Two of these, one left and one right, form the skeleton of a stage light's 1.3 kg head; 6,000 a year. One design should serve both sides. Origin: where the tilt axis meets the plate's outer face. x runs across, y forward along the beam, z inward; the beam axis is at z 45.5.

- Outer face: pivot flange, 32 mm, three M3 threads on 12.7 mm radius at 30°, 150° and 270°. On one side a 17 mm collar passes through.
- Inner face: heat sink, M3 threads at x ±21, y -29; cross plates, M3 at x ±21.5, y 15.5 and, on the collar's side only, 25.5.
- Head covers: M3 screws along x, seated on x ±22 at y 54.5, z 8.
- Front ring: M3 screws along y, seated on y 64 at x ±12.5, z 8. A 68 mm lens cell moves through that plane on the beam axis.
- A 6.5 mm wire bundle is held at x 21.5, y -4.

The pivot may see 50 N. Stray light must not be reflected.

The plate is screwed to its neighbours in three directions, so I bend it from sheet: 1.5 mm DC01, laser cut and blackened against stray light.

The flat part takes pivot, sink and cross plates through 3.4 mm holes. At the front it narrows to make room for two side tabs, whose outer faces stand at x ±22 for the covers. An end flange at y 64 takes the front ring. Sheet of this thickness is too thin for a good M3 thread, so tabs and flange have 4.2 mm holes for clinched nuts.

The end flange is cut away on a 69 mm circle about the beam, which leaves the lens cell 0.5 mm of clearance. The hole on the tilt axis is 17.3 mm for the collar.

The screw holes are symmetrical about the centre line, so the same plate fits left and right. The two holes for the cable tie and the two at y 25.5 are cut in every plate and used on one side.

CAD program (CadQuery, mm):

```python
"""Side plate. Flat on z = 0, its outer face, with y along the beam."""

import math
import cadquery as cq

THIN = 1.5
M3_FREE = 3.4
M4_FREE = 4.5
CLINCH = {3: (4.2, 6.3, 1.5), 4: (5.4, 7.9, 2), 6: (8.7, 11, 4)}  # self-clinching nuts: shank, body, height
M3_CLINCH = CLINCH[3][0]
TIE_PITCH = 10
HEAD_TIE = (21.5, -4)
GUARD_D = 17
FRONT_SCREW = (22, 37.5, 54.5)
SIDE_Y = 44
PIVOT_BOLT_R = 12.7
SINK_SCREW = (21, -29)
LENS = (64, 18.5, 34.3)
WHEEL_PLATE_Z, PRISM_PLATE_Z, PLATE_SCREW_X, TAB_H = 8.5, 31, 21.5, 7
WHEEL_SCREW, PRISM_SCREW = (PLATE_SCREW_X, WHEEL_PLATE_Z + TAB_H), (PLATE_SCREW_X, PRISM_PLATE_Z + THIN - TAB_H)
CELL_D = 68
COLLAR_Z = 64
RING_SCREW = (12.5, 37.5)


def polar(radius, degrees):
    return radius * math.cos(math.radians(degrees)), radius * math.sin(math.radians(degrees))


def both_sides(half):
    return [(-a, *rest) for a, *rest in half[::-1] if a] + half


def flange(t, width, height, corner=2):
    """A bend of radius t that starts at the origin along x, and its leg, which rises to that height."""
    x, y = polar(t, -45)
    return (
        cq.Workplane("XZ")
        .moveTo(0, 0)
        .threePointArc((2 * x, 2 * t + 2 * y), (2 * t, 2 * t))
        .lineTo(2 * t, height)
        .lineTo(t, height)
        .lineTo(t, 2 * t)
        .threePointArc((x, 2 * t + y), (0, t))
        .close()
        .extrude(width / 2, both=True)
        .edges("|X")
        .edges(">Z")
        .fillet(corner)
    )


PIVOT_BOLTS = [polar(PIVOT_BOLT_R, a) for a in (30, 150, 270)]

edge, end, outside = FRONT_SCREW[0] - 2 * THIN, COLLAR_Z - 2 * THIN, SIDE_Y + THIN
plate = (
    cq.Workplane("XY")
    .polyline(both_sides([(edge, end), (edge, 44), (PLATE_SCREW_X + 5.5, 31), (PLATE_SCREW_X + 5.5, SINK_SCREW[1] - 6)]))
    .close()
    .extrude(THIN)
    .edges("|Z")
    .filter(lambda e: e.Center().y < 40)
    .fillet(3)
    .faces(">Z")
    .workplane(origin=(0, 0, 0))
    .hole(GUARD_D + 0.3)
    .pushPoints(PIVOT_BOLTS + both_sides([WHEEL_SCREW, PRISM_SCREW, SINK_SCREW]))
    .hole(M3_FREE)
    .pushPoints([(HEAD_TIE[0], HEAD_TIE[1] + s * TIE_PITCH / 2) for s in (-1, 1)])
    .hole(M4_FREE)
)

side_flange = flange(THIN, 11, outside - FRONT_SCREW[1] + 5.5).translate((edge, FRONT_SCREW[2], 0))
end_flange = (
    flange(THIN, 2 * RING_SCREW[0] + 10, outside - LENS[0] / 2)
    .rotate((0, 0, 0), (0, 0, 1), 90)
    .translate((0, end, 0))
)
plate = plate.union(side_flange).union(side_flange.mirror("YZ")).union(end_flange)

side_holes = (
    cq.Workplane("YZ")
    .moveTo(FRONT_SCREW[2], outside - FRONT_SCREW[1])
    .circle(M3_CLINCH / 2)
    .extrude(30, both=True)
)
end_holes = (
    cq.Workplane("XZ", origin=(0, COLLAR_Z, 0))
    .pushPoints(both_sides([(RING_SCREW[0], outside - RING_SCREW[1])]))
    .circle(M3_CLINCH / 2)
    .extrude(THIN)
)
cell_room = (  # room for the lens cell
    cq.Workplane("XZ", origin=(0, COLLAR_Z, 0))
    .moveTo(0, outside)
    .circle(CELL_D / 2 + 0.5)
    .extrude(THIN)
)

result = plate.cut(side_holes).cut(end_holes).cut(cell_room)
```
